- Job: outer half of one side of a 5 m robot track. An inner beam stands against it, and the rail runs over the seam between them.
- Datum: seam face, top of the sleepers, middle of the length.
- Below: sleepers 200 wide, every 950 mm.
- Above: the top must lie 200 above the sleepers. The rail's seat covers the first 35 mm from the seam.
- On top of the near beam: two switch cams, 560 x 30, centred 82 from the seam at -925 and +1,955 along. Each has slots for M8 screws, 200 either side of its middle.
- Load: 16 kN under each runner block, half of it on this beam; 40 kN lengthwise in a buffer crash, 93 above the beam's top.
- Oily pit, indoors. The maker's largest mill travels 1.3 m.
- 200 a year.

The rail must hardly sink between sleepers, and the length is beyond the maker's mill, so I want a stock section that is only sawn and drilled. A 120 x 200 x 6 hollow section in S235 does it. With 8 kN in the middle of a 950 span it sinks 8,000 × 950³ / (48 × 210,000 × 19 × 10⁶) = 0.04 mm. The crash load adds 40 kN / 3,600 mm² = 11 MPa, and 40,000 × 193 / 190,000 = 41 MPa of bending, since it acts 193 above the beam's middle.

The width follows from the cams: their outer edge lies 97 from the seam, and the flat top ends at 108, where the corner radius of 12 begins.

Four M8 threads go straight through the 6 mm wall, at -1,125, -725, 1,755 and 2,155. That is nearly five turns of thread, enough for light cams. They are tapped after the bed is welded, so distortion can't shift them. Both beams get the same holes and stay one part, though only the near one carries cams.

CAD program (FreeCAD, mm):

```python
"""Outer beam, as it lies on the near side. The origin is the middle of its section and length: the seam face is y = 60, the top of the sleepers z = -100."""

import FreeCAD as App
import Part
from FreeCAD import Vector


def tapped(spots, d, depth):
    return [Part.makeCylinder(d / 2, depth, Vector(*p), Vector(0, 0, -1)) for p in spots]


TRACK_LENGTH, TRACK_MIDDLE = 5000, -170
BEAM, RAIL_Y = (120, 200, 6, 12), 380  # width, height, wall, corner
OUTER_BEAM_Y = RAIL_Y + BEAM[0] / 2
TRACK_BUFFER = (60, 100)
DECK, DECK_MIDDLE, CHEEK = (1480, 964, 30), -110, (40, 65)
CHEEK_Y = (DECK[1] - CHEEK[0]) / 2
TRACK_TRAVEL = [TRACK_MIDDLE - DECK_MIDDLE + s * (TRACK_LENGTH / 2 - TRACK_BUFFER[1] - DECK[0] / 2) for s in (1, -1)]  # to each buffer
BRACKET_X = 405
SWITCH_AHEAD = 500
SWITCH_CAM = (560, 30, 30)
CAM_SCREW_X = (-200, 200)
CAM_X = [BRACKET_X + at + s * (SWITCH_CAM[0] / 2 - SWITCH_AHEAD) for at, s in zip(TRACK_TRAVEL, (1, -1))]
OUTER_BEAM_CUTS = tapped([(x + dx - TRACK_MIDDLE, OUTER_BEAM_Y - CHEEK_Y, BEAM[1] / 2) for x in CAM_X for dx in CAM_SCREW_X], 8, BEAM[2] + 3)


def rounded_bar(length, width, height, corner):
    """Bar along x, centred on the origin, with its long edges rounded."""
    bar = Part.makeBox(length, width, height, Vector(-length / 2, -width / 2, -height / 2))
    return bar.makeFillet(corner, [e for e in bar.Edges if e.BoundBox.XLength > length / 2])


size = BEAM
length = TRACK_LENGTH
cuts = OUTER_BEAM_CUTS

width, height, wall, corner = size
tube = rounded_bar(length, width, height, corner)
tube = tube.cut(rounded_bar(length, width - 2 * wall, height - 2 * wall, corner - wall))
tube = tube.cut(cuts)

result = tube
Part.show(result)
```
